A sheet-steel hood covers a machine's wafer loader. A cassette rises and sinks through a bay cut into the hood from the front. This part walls the bay, so that hands and loose wafers cannot get in under the hood. Sizes are in mm from the hood's left edge, front edge and top face.

- The hood's top is 1.5 thick. The bay runs from x 52 to 277 and back to y 232.
- Left of the bay the hood's front wall stands at y 107, right of it at y 0. Both join the top in a bend of 3 mm outer radius.
- The moving cassette carrier reaches x 269 and y 223 and must not be touched.
- Cover the height from the hood's top down to 51 below it.
- Load: a knock from a hand. The part stays on the hood for good and must match it in colour.
- 60 a year, indoors.

Three walls are wanted, and one strip with two square bends makes them all, with no corner seams to close. I use 1.5 mm DC01, the hood's own thickness, so the two weld without burning through and can be powder coated together. At 60 a year, laser cutting and a press brake need no special tool.

The inner faces stand exactly on the bay's edges and the metal lies outside them, under the hood's top. The bay therefore keeps its full width. The carrier has 8 mm at the right and 9 mm at the back.

The strip is 49.5 mm high. It starts at the underside of the hood's top and ends 51 mm below the top face. Its legs begin at y 110 on the left and y 3 on the right, 3 mm behind each front wall, where the hood's bend has run out and the top is flat. The inside bend radius is 1.5 mm, one thickness.

The part in OpenSCAD (millimetres):

```openscad
// Bay liner.

$fn = 96;

SHEET = 1.5;  // covers and panels; the inside bend radius is one thickness
SIDE_TOP = 932;
HOOD_TOP = 983;
BAY = [52, 277];
BAY_D = 232;
LOBE_Y = 107;
eps = 0.01;

// The bay's outline, grown outwards by a distance, with its bends concentric.
module bay(grow = 0) {
    offset(r = SHEET + grow)
        translate([BAY[0] + SHEET, 0])
            square([BAY[1] - BAY[0] - 2 * SHEET, BAY_D - SHEET]);
}

// The section of the sheet: a back with a short left leg and a long right leg.
module folded() {
    difference() {
        bay(SHEET);
        bay();

        // open front, up to the end of the right leg
        translate([BAY[0] - 2 * SHEET, -3 * SHEET])
            square([BAY[1] - BAY[0] + 4 * SHEET, 5 * SHEET]);

        // end of the left leg
        translate([BAY[0] - SHEET - eps, -3 * SHEET])
            square([SHEET + 2 * eps, LOBE_Y + 5 * SHEET]);
    }
}

translate([0, 0, SIDE_TOP - HOOD_TOP])
    linear_extrude(height = HOOD_TOP - SIDE_TOP - SHEET)
        folded();
```
